While it is being programmed, a two-wheel robot sits on a bench stand with its wheels in the air. Design the stand's foot.

Datum: the centre of the foot on the bench; x along the robot's axle.
- Two uprights stand across it at x = ±34. Each has a tab 42 mm wide, 10 mm thick (cast sheet, which varies) and 5 mm long. Their shoulders rest on the foot. The robot's motors lie loose in notches in their tops.
- The wheels, 85 mm across, hang with their centres 48.5 mm above the bench, from x = 59 to 100 at both ends. They spin at up to 500 rpm.
- The robot weighs 1.15 kg, with its centre of mass about 75 mm above the bench. Its camera head stands at x = 81.5 and gets pressed by hand.
- It must not tip at a slant of 20°.
- Students should see the wheels and underside.

3,000 a year.

A clear foot lets students look under the robot, so I choose cast acrylic. One laser cut gives the outline and both slots with clean edges and no tool.

The sheet is 5 mm thick. That leaves 1 mm below the spinning tyres. But cast sheet sold as 5 mm may be only 4.1 mm thick. Tabs 5 mm long would then stick out 0.9 mm below the foot and the stand would rock, so I ask the uprights' designer to shorten them to 4 mm. They then end 0.1 mm above the bench even in the thinnest sheet.

The plate is 198 × 84 mm. Across the axle, its edge lies 42 mm out, so the stand tips only at atan(42 / 75) = 29°. Along the axle it reaches 99 mm, past the camera head's axis at 81.5 mm, so pressing down over that axis cannot lift the foot's other end. The robot itself can tilt, as it lies loose and the uprights' outer faces are only 39 mm out. About 1.15 × 9.81 × 39 / (81.5 − 39) = 10 N on the head lifts its far side and lowers the near tyre onto the foot. So the wheels must be stopped before anyone presses the head. The corners have a 4 mm radius for the hands.

Each slot measures 42.6 × 12 mm. Cast sheet sold as 10 mm may be up to 11.4 mm thick, 0.8 mm too much for a slot 10.6 mm wide, so I add the 0.6 mm of play to the thickest sheet. Each upright is glued with its tab against the slot's outer wall, which puts its outer face 39 mm out whatever the sheet measures. Thinner sheet only leaves a wider gap on the inner side. The uprights' shoulders, not the slots, carry the weight.

The model, in OpenSCAD:

```openscad
// Stand base.

$fn = 96;

BASE_L = 198;
BASE_W = 84;
BASE_T = 5;
BASE_R = 4;
UPRIGHT_X = 34;
UPRIGHT_T = 10;
UPRIGHT_T_MAX = 11.4;  // cast sheet sold as 10 may be this thick
TAB_W = 42;
SLOT_PLAY = 0.6;
SLOT_W = UPRIGHT_T_MAX + SLOT_PLAY;
SLOT_X = UPRIGHT_X + (UPRIGHT_T - SLOT_W) / 2;  // the upright is glued against the slot's outer wall

// A flat piece with round corners.
module plate(length, width, radius, thickness) {
    linear_extrude(thickness)
        offset(r = radius)
            square([length - 2 * radius, width - 2 * radius], center = true);
}

module base_slots() {
    eps = 0.01;
    for (s = [1, -1])
        translate([s * SLOT_X, 0, -eps])
            linear_extrude(BASE_T + 2 * eps)
                square([SLOT_W, TAB_W + SLOT_PLAY], center = true);
}

difference() {
    plate(BASE_L, BASE_W, BASE_R, BASE_T);
    base_slots();
}
```
